- Holds a long cable guide beside a robot's lower arm, outside a gas cylinder that lies between the two.
- Arm: a flat pad on the rear, 59 mm along the arm and 55 mm across, its centre 164 mm inboard of the guide's plane. It has four M8 threads, in rows 150 and 176 mm from that plane and 32 mm apart along the arm.
- Guide: flat plate at right angles to the pad. It has four M6 threads, 72 and 148 mm forward of the pad's face and 32 mm apart.
- The cylinder's round end comes to 15.8 mm inboard of the guide's plane.
- Load: 200 N pull on the cables in any direction, plus constant arm motion. The guide holds them 34 mm outside its plane, up to 410 mm along the arm from the pad's centre and up to 160 mm forward of the pad's face.
- 1,500 a year.

The two mounting planes meet at a right angle behind the cylinder, so a single L reaches round it. I cut it from 6 mm mild steel and bend it once with an 8 mm inside radius.

The long leg, 194 mm, lies on the arm's pad. The other, 170 mm, runs forward against the guide. Its 6 mm thickness leaves 9.8 mm to the cylinder's end. The guide's M6 screws go in from that side, and one of their 6 mm heads stands over the cylinder's end, so the gap there is only 3.8 mm. A 200 N pull inboard takes most of that: it turns the long leg's free 150 mm by 200 × 160 × 150 / (210,000 × 1620 mm⁴) = 0.014 rad, which moves the head 2.1 mm, and the short leg bends 0.7 mm more. A bend half a degree too sharp takes another 1.3 mm, and the head would rub. So the guide's M6 screws must have button heads, 3.3 mm high, which leave 6.5 mm.

Width is 90 mm. A 200 N pull on the cables bends the long leg most at its first screw row. The cables lie 184 mm outboard of that row and 160 mm forward, so the worst lever is √(184² + 160²) = 244 mm: 200 × 244 / 432 mm³ = 113 MPa, with the two 9 mm holes taken off. At the guide's far end a pull also twists the leg, on a lever of up to √(410² + 160²) = 440 mm: 3 × 200 × 440 / (90 × 6²) = 81 MPa of shear. The two peak in different directions, but even together they come to √(113² + 3 × 81²) = 180 MPa, about three quarters of the 235 MPa yield.

Four M8 screws hold the leg to the arm and four M6 hold the guide. Their spread in both directions keeps the long guide from twisting. All holes are plain, since both neighbours have threads. The stay is tumbled and painted black.

The part in CadQuery (millimetres):

```python
"""Guide stay. x runs forward from the long leg's rear face, 6 mm behind the pad's face; y runs down the arm from the pad's centre; z runs inboard from the guide's plane."""

import cadquery as cq

CLEAR = {6: 6.6, 8: 9}  # ISO 273
SHEET, BEND_RADIUS = 6, 8
HEEL = SHEET + BEND_RADIUS
GUIDE_Y = -206
STAY_SCREW_Y = -30
LENGTH, WIDTH, LEG = 170, 90, 194
CORNER_RADIUS = 8
STAY_SCREWS = [(x, STAY_SCREW_Y + y - GUIDE_Y) for x in (-16, 16) for y in (0, -26)]  # y and z on the leg
GUIDE_SCREWS = [(x, y) for x in (78, 154) for y in (-16, 16)]

# a sheet with one leg folded up along x = 0
angle = (
    cq.Workplane("XZ")
    .polyline([(0, 0), (LENGTH, 0), (LENGTH, SHEET), (SHEET, SHEET), (SHEET, LEG), (0, LEG)])
    .close()
    .extrude(WIDTH / 2, both=True)
)
angle = angle.edges("|Y and <X and <Z").fillet(HEEL)
angle = angle.edges(cq.selectors.NearestToPointSelector((SHEET, 0, SHEET))).fillet(BEND_RADIUS)
angle = angle.edges("|Z and >X").fillet(CORNER_RADIUS)

# Clearance holes for screws
stay_holes = cq.Workplane("YZ").pushPoints(STAY_SCREWS).circle(CLEAR[8] / 2).extrude(SHEET)
guide_holes = cq.Workplane("XY").pushPoints(GUIDE_SCREWS).circle(CLEAR[6] / 2).extrude(SHEET)

result = angle.cut(stay_holes).cut(guide_holes)
```
